Three hardened cutting blocks stand side by side at the coil end of a stamping die. They need one common plate between them and the die's base, and one such plate is wanted this year. Measure from the die's centre.

- The blocks cover x 134 to 607 and y ±195. Their spacing must hold, as the strip passes from one to the next. They can press with 215, 430 and 500 kN.
- The plate raises them 32 mm above the base.
- Room: the next plate ends at x 132, an entry shelf begins at x 609, and guide bushings begin at y ±259.
- Slugs, up to 125 mm from front to back, leave the blocks through shaped openings 1.1 mm a side over size. The base's openings are 3.5 mm over.
- Lifters with 19.5 mm heads hang under the blocks and travel 59.5 mm down. At y −161 they stand at x 208, 311, 367, 449, 521, 556, 587; at y 161, at x 180, 281, 349, 424, 483, 524, 585.
- The plate must come off for service.

One plate under all three blocks keeps their spacing, because the dowel holes of all three lie in the same piece. It measures 473 × 456 × 32 mm.

I chose pre-hardened 42CrMo4, milled and ground. It gives the blocks' M10 screws strong threads, and it isn't quenched after machining, so the hole pattern doesn't move.

The shaped slug passages are 2 mm a side over size. That lies between the blocks' 1.1 and the base's 3.5, so the way widens downward and no edge catches a slug. Lifter holes are 20.5 mm, which lets the 19.5 mm heads run through with 0.5 mm a side.

The plate's own eight M10 screws stand at y ±212, outside the blocks, and can be reached with the blocks in place. Two M10 threads beside them jack the plate off its dowels.

Before the openings are cut it weighs 473 × 456 × 32 mm³ × 7.85 g/cm³ = 54 kg, so the front and rear edges have M10 threads for lifting.

CAD program (FreeCAD, mm):

```python
"""Entry die plate."""

import math

import FreeCAD as App
import Part
from FreeCAD import Vector

CORNER = 6
PRESS_FIT = 0.02
STRIP_W, PITCH, FIRST_STATION = 305, 108, 545
EDGE_R = 1.5  # corners of a cutting outline that give no radius of their own


def station(n):
    return FIRST_STATION - (n - 1) * PITCH


def at(n, points):
    """Points of station n, from the die's centre lines."""
    return [(station(n) + x, *rest) for x, *rest in points]


REAR_PILOT, CENTRE_PILOT, SCRAP_PILOT, FRONT_PILOT = (-6, 138), (38, 42), (43, -98), (68, -139)
PIERCES = {  # diameter: places
    12: at(1, [CENTRE_PILOT, SCRAP_PILOT]) + at(2, [(74, -113)]),
    10: at(1, [REAR_PILOT]),
    8: at(2, [FRONT_PILOT, (112, -99)]),
    5: at(2, [(19, -11), (29, -41), (87, -80)]),
    4: at(2, [(116, -118)]),
}
OBLONG_AT = at(2, [(67, 100)])[0]
OBLONG_L = 12
PILOT_ROWS = [  # diameter, place, stations
    (10, REAR_PILOT, (2, 3, 4)),
    (12, CENTRE_PILOT, (2, 3, 4, 5)),
    (12, SCRAP_PILOT, (2, 3)),
    (8, FRONT_PILOT, (3, 4, 5)),
]
PILOTS = {d: [at(n, [p])[0] for size, p, ns in PILOT_ROWS if size == d for n in ns] for d in (8, 10, 12)}
TRIMS = {  # station, outline (x, y, radius), anticlockwise
    "arch": (2, [(0, 6), (2, -2), (32, 13, 8), (48, 7, 14), (58, -8), (64, -5), (57, 9, 30), (38, 26, 22)]),
    "window": (3, [(10, 141, 8), (10, 110, 30), (28, 68, 14), (57, 56, 20), (79, 16), (85, 19), (72, 50, 30), (65, 82, 5),
                   (36, 82), (36, 91), (25, 91), (21, 120, 4), (50, 123), (50, 141)]),
    "vee": (3, [(2, 4), (7.5, -45), (19, -47), (19, -35, 4), (39, -23), (36, -18), (16, -29, 3), (7, 4)]),
    "slit": (3, [(12.5, -57), (16, -84), (21, -84), (21, -57)]),  # it leaves the star a bite of 2 on each side
    "scallop": (3, [(37, -142), (55, -142), (58, -126, 10), (78, -126, 10), (81, -142), (128, -142), (146, -126), (143, -122), (124, -137, 4),
                    (116, -137, 6), (101, -113, 3), (82, -122, 6), (56, -117, 12), (37, -131, 6)]),
    "star": (4, [(8, -38), (19, -124), (36, -112, 5), (46, -119, 4), (44, -128), (60, -122), (78, -123), (75, -113), (68, -110), (69, -103),
                 (98, -96), (98, -91), (78, -90, 10), (56, -61, 3), (28, -77, 3), (23, -71, 4), (23, -61, 3), (55, -43), (52, -37), (25, -52, 5),
                 (16, -38)]),
    "ear": (4, [(19, 99), (27, 78), (38, 78), (38, 94, 3), (56, 98), (55, 104)]),
    "back": (5, [(44, 141), (44, 124.5), (54, 124.5, 3), (57, 119, 3), (86, 119, 9), (100, 24, 5), (123, 26, 9), (103, 108, 40), (86, 141, 12)]),
    "arm": (5, [(54, -1), (72, -32, 40), (87, -71), (94, -70), (90, -23, 3), (76, -25, 5), (59, 2)]),
}
SUB_T = 32
PLATE_Y, PLATE_END = 228, 607
CUT_SEAM, SEAM_GAP = 133, 2
ENTRY_SPAN = (CUT_SEAM + SEAM_GAP / 2, PLATE_END)
SUB_RELIEF = 2
ROUND_RELIEF = 1


def rows(xs, y):
    return [(x, side * y) for x in xs for side in (-1, 1)]


BLOCKS = {  # M10 screws, 10 mm dowels
    "pierce": ([(555, 180), (462, 85), (588, 95), (588, -25), (500, -50), (500, -180)], [(588, 125), (588, -130)]),
    "notch": ([(321, 178), (387, 178), (325, 45), (402, -35), (408, -178), (400, 105)], [(322, -30), (470, -181)]),
    "trim": ([(151, 178), (245, 178), (262, 0), (158, -95), (165, -178), (262, -178)], [(212, 178), (235, -178)]),
}
FRONT_ROW, REAR_ROW, HANDLING_DEPTH = -212, 212, 15
JACK_HOLES = [(203, FRONT_ROW), (548, REAR_ROW)]  # M10, to jack a die plate off its dowels
LIFTER_D = 16
LIFTER_Y = (STRIP_W + LIFTER_D) / 2 + 0.5
LIFTERS = ([(x, -LIFTER_Y) for x in (208, 311, 367, 449, 521, 556, 587)]
           + [(x, LIFTER_Y) for x in (180, 281, 349, 424, 483, 524, 585)])
PLUG_D = 22
PLUG_PITCH = 1.5
METRIC = {10: (1.5, 11, 18)}  # pitch, clearance hole, counterbore
SINK = 2  # heads lie so far under the face

HEADED = {d: PIERCES[d] + PILOTS.get(d, []) for d in PIERCES}  # round punches and pilots
ROUND_PASSAGES = {d + 2 * ROUND_RELIEF: HEADED[d] + [OBLONG_AT] * (d == OBLONG_L) for d in PIERCES}
BLOCK_SCREWS = [p for block_screws, _ in BLOCKS.values() for p in block_screws]
BLOCK_DOWELS = [p for _, block_dowels in BLOCKS.values() for p in block_dowels]


def profile(corners, radius=0, grow=0):
    """The face inside corners (x, y) or (x, y, radius), widened by grow a side."""
    points = [Vector(c[0], c[1], 0) for c in corners]
    bends = []  # start, middle and end of the arc at each corner, and its radius
    for i, corner in enumerate(corners):
        before = (points[i] - points[i - 1]).normalize()
        after = (points[(i + 1) % len(points)] - points[i]).normalize()
        half = before.getAngle(after) / 2
        inward = (after - before).normalize()
        convex = before.cross(after).z > 0
        r = (*corner, radius)[2]
        r = r + grow if convex else max(r - grow, 0)
        tip = points[i] - inward * ((grow if convex else -grow) / math.cos(half))
        setback = r * math.tan(half)
        bends.append((tip - before * setback, tip + inward * (r / math.cos(half) - r), tip + after * setback, r))
    edges = []
    for i, (start, middle, end, r) in enumerate(bends):
        if r > 0:
            edges.append(Part.Arc(start, middle, end).toShape())
        edges.append(Part.LineSegment(end, bends[(i + 1) % len(bends)][0]).toShape())
    return Part.Face(Part.Wire(edges))


def bores(places, d, z0, z1):
    return [Part.makeCylinder(d / 2, z1 - z0, Vector(x, y, z0)) for x, y in places]


def counterbores(places, m, thickness):
    _, clearance_d, head_d = METRIC[m]
    return bores(places, clearance_d, 0, thickness) + bores(places, head_d, thickness - m - SINK, thickness)


def handling_holes(xs, y, z, m=10, depth=HANDLING_DEPTH):
    """Blind threads in upright faces."""
    pitch = METRIC[m][0]
    holes = []
    for x, mouth_y in rows(xs, y):
        mouth, way = Vector(x, mouth_y, z), Vector(0, -math.copysign(1, mouth_y), 0)
        holes.append(Part.makeCylinder(m / 2, depth, mouth, way))
        holes.append(Part.makeCylinder((m - pitch) / 2, depth + 3 * pitch, mouth, way))
    return holes


def slug_passages(relief, thickness):
    passages = [profile(at(n, o), EDGE_R, relief).extrude(Vector(0, 0, thickness)) for n, o in TRIMS.values()]
    for d, places in ROUND_PASSAGES.items():
        passages += bores(places, d, 0, thickness)
    return passages


screws = rows((160, 290, 430, 570), REAR_ROW)  # M10
dowels = [(185, FRONT_ROW), (595, REAR_ROW)]  # 10 mm
handling = (241, 534)  # x of the M10 handling holes

plate = Part.makeBox(ENTRY_SPAN[1] - ENTRY_SPAN[0], 2 * PLATE_Y, SUB_T, Vector(ENTRY_SPAN[0], -PLATE_Y, 0))
plate = plate.makeChamfer(CORNER / 2, [e for e in plate.Edges if e.BoundBox.ZLength > SUB_T / 2])
plate = plate.cut(handling_holes(handling, PLATE_Y, SUB_T / 2))
plate = plate.cut(counterbores(screws, 10, SUB_T))
plate = plate.cut(bores(dowels, 10 + PRESS_FIT, 0, SUB_T)
                  + bores(BLOCK_SCREWS + JACK_HOLES, 10, 0, SUB_T)
                  + bores(BLOCK_DOWELS, 10 - PRESS_FIT, 0, SUB_T)
                  + bores(LIFTERS, PLUG_D - PLUG_PITCH, 0, SUB_T))
plate = plate.cut(slug_passages(SUB_RELIEF, SUB_T))

result = plate
Part.show(result)
```
